- Locks a folding drone arm straight, by hand, in gloves. It stays on the arm when open.
- Datum: the face where arm and root meet; x outward along the arm.
- Root: male thread M48 x 2 from x = 0 to -20, then tapering to 42 mm. A hinge pin crosses it at x = -13 and should be covered in flight.
- Arm: collar 45.76 mm across from x = 0, with a 45 degree shoulder from x = 12 down to the 40 mm carbon tube at x = 15. Round the collar at x = 9 are 24 dimples, 2 mm wide, for a detent.
- Open, the sleeve must clear x = 0. A screw head under the tube blocks the way at x = 53.
- Load: 90 N m of bending across the joint, with vibration.
- Grit, spray and rain.
- 3,200 a year.

The joint needs a pull all round, so the sleeve is a union nut. Its 45 degree lip draws the collar against the root. It is turned from 6061 tube in one chucking, which keeps thread, bore and lip in line, and then anodised.

The thread is 14 mm long, and 12 mm of it engages, so six turns free it. The sleeve is 48 mm long and moves 32 mm to the screw head, which leaves its inner end 5 mm past the joint. A plain skirt behind the thread covers the pin.

Outside it is 52 mm, so 2 mm of wall remains over the thread. There 90 N m gives 90,000/3,782 = 24 MPa. A knurled 56 mm rim gives gloves a hold.

An M4 hole at x = 9 takes a spring plunger for the dimples. A groove in the lip holds an O-ring that drags on the tube and keeps grit out.

CAD program (CadQuery, mm):

```python
"""Lock sleeve. Here x runs outward from the hinge pin, so the brief's x = 0 lies at BUTT_X."""

import cadquery as cq


def turned(points):
    """A round piece along x, from its half section (r, x)."""
    return cq.Workplane("XY").polyline([(x, r) for r, x in points]).close().revolve(360, (0, 0), (1, 0))


def peg(d, x0, x1):
    """A round piece along x, d across."""
    return cq.Workplane("YZ", origin=(x0, 0, 0)).circle(d / 2).extrude(x1 - x0)


TUBE_D = 40
BUTT_X = 13
COLLAR_X = 28
LOCK_D = 48
SLEEVE_BORE_R = 22.92
LIP_R = 20.2
DETENT_X = 22


def on_seat(r):
    """A point of the 45 degree seat between collar and lip."""
    return r, COLLAR_X + TUBE_D / 2 - r


SLEEVE_START, SLEEVE_END, SLEEVE_R, RIM_R, RIM_X = -14, 34, 26, 28, 18.5  # the rim has a fine knurl for the hand
SLEEVE_THREAD = (BUTT_X - 12, BUTT_X + 2)
SLEEVE = [(SLEEVE_R - 0.3, SLEEVE_START), (SLEEVE_R, SLEEVE_START + 0.3), (SLEEVE_R, RIM_X - 2), (RIM_R, RIM_X), (RIM_R, SLEEVE_END - 1), (RIM_R - 1, SLEEVE_END)]
SLEEVE_GROOVE, RING_GROOVE = (25.5, 28.5, 26), (29.6, 32.25, 21.75)  # from, to, radius; the O-ring in the lip drags on the tube and keeps grit out
SLEEVE_INSIDE = [(LIP_R, SLEEVE_END), on_seat(LIP_R), on_seat(SLEEVE_BORE_R), (SLEEVE_BORE_R, SLEEVE_THREAD[0]), (LOCK_D / 2 + 0.2, SLEEVE_THREAD[0]),
                 (LOCK_D / 2 + 0.2, SLEEVE_START + 0.6), (LOCK_D / 2 + 0.8, SLEEVE_START)]
PLUNGER_D = 4

start, end, bottom = SLEEVE_GROOVE
groove = turned([(bottom, start), (RIM_R + 1, start), (RIM_R + 1, end), (bottom, end)])
plunger_hole = cq.Workplane("XY", origin=(DETENT_X, 0, LIP_R)).circle(PLUNGER_D / 2).extrude(RIM_R + 1 - LIP_R)

result = (
    turned(SLEEVE + SLEEVE_INSIDE)
    .cut(groove)
    .cut(peg(LOCK_D, *SLEEVE_THREAD))
    .cut(peg(2 * RING_GROOVE[2], *RING_GROOVE[:2]))
    .cut(plunger_hole)
)
```
